- Job: keep grinding dust out of a welding robot's base, round the hatch that carries its backup cells.
- Datum: the centre of the hatch.
- The hatch is a flat steel plate, 84 × 128 mm with 4 mm corners. It covers a 66 × 100 mm opening, also with 4 mm corners, in another flat plate.
- Four screws at (±30, ±57) mm pass through 7 mm spacers, which hold the plates 3.5 mm apart.
- The hatch comes off at each battery change and is closed again with the same seal.
- Indoors, 0 to 45 °C.
- 300 a year.

The spacers fix the gap, so thickness sets the squeeze. At 5 mm the foam is pressed to 3.5 mm, or 30%. That closes small unevenness without making the screws fight the seal. Closed cells keep dust from working through it.

The frame follows the hatch outside and the opening inside, which leaves 9 mm along the sides and 14 mm at the ends. The screws lie in the wider ends. Their 7 mm holes fit round the spacers and leave 3.5 mm of foam towards the opening and towards the end edge, so the seal runs unbroken past each screw.

I have it laser-cut from sheet: 300 a year need no tool, and the narrow webs aren't pressed sideways by a blade.

The part in build123d (millimetres):

```python
"""Hatch gasket."""

import math
from build123d import *

def grid(u, v):
    return [(a * u, b * v) for a, b in ((1, 1), (-1, 1), (-1, -1), (1, -1))]


def hull(circles, inset=0.0):
    """The face inside a band that runs anticlockwise round circles (u, v, radius); a negative radius is a hollow."""
    circles = [(Vector(u, v), r - inset if r else 0) for u, v, r in circles]
    runs = []
    for (a, ra), (b, rb) in zip(circles, circles[1:] + circles[:1]):
        out = (b - a).normalized().rotate(Axis.Z, -math.degrees(math.acos((ra - rb) / (b - a).length)))
        runs.append((a + out * ra, b + out * rb, (b - a + out * (rb - ra)).normalized()))
    edges = []
    for (start, end, way), (following, _, _) in zip(runs, runs[1:] + runs[:1]):
        edges.append(Edge.make_line(start, end))
        if (following - end).length > 1e-6:
            edges.append(Edge.make_tangent_arc(end, way, following))
    return Face(Wire(edges))


def cornered(corners):
    """The circles that round the corners (u, v, radius) of an anticlockwise polygon."""
    points, circles = [Vector(c[0], c[1]) for c in corners], []
    for k, corner in enumerate(corners):
        radius = corner[2] if len(corner) > 2 else 0
        back, on = (points[k - 1] - points[k]).normalized(), (points[(k + 1) % len(points)] - points[k]).normalized()
        centre = points[k] + (back + on).normalized() * (radius / math.sin(math.radians(back.get_angle(on) / 2))) if radius else points[k]
        circles.append((centre.X, centre.Y, math.copysign(radius, on.cross(back).Z)))
    return circles


def outline(corners, inset=0.0):
    return hull(cornered(corners), inset)


def pierced(face, holes):
    return face.cut(*[Pos(u, v) * Face(Wire.make_circle(d / 2)) for u, v, d in holes]).face()


GASKET_H = 5
SPACER_D = 7
HATCH_HALF = (42, 64)
HATCH_WINDOW = (33, 50)
HATCH_SCREW_AT = grid(30, 57)
HATCH_FACE, HATCH_OPENING = (outline([(u, v, 4) for u, v in grid(*half)]) for half in (HATCH_HALF, HATCH_WINDOW))
HATCH_GASKET_BLANK = pierced(HATCH_FACE.cut(HATCH_OPENING).face(), [(u, v, SPACER_D) for u, v in HATCH_SCREW_AT])
face = HATCH_GASKET_BLANK
thickness = GASKET_H

with BuildPart() as part:
    extrude(face, thickness, dir=(0, 0, 1))

result = part.part
```
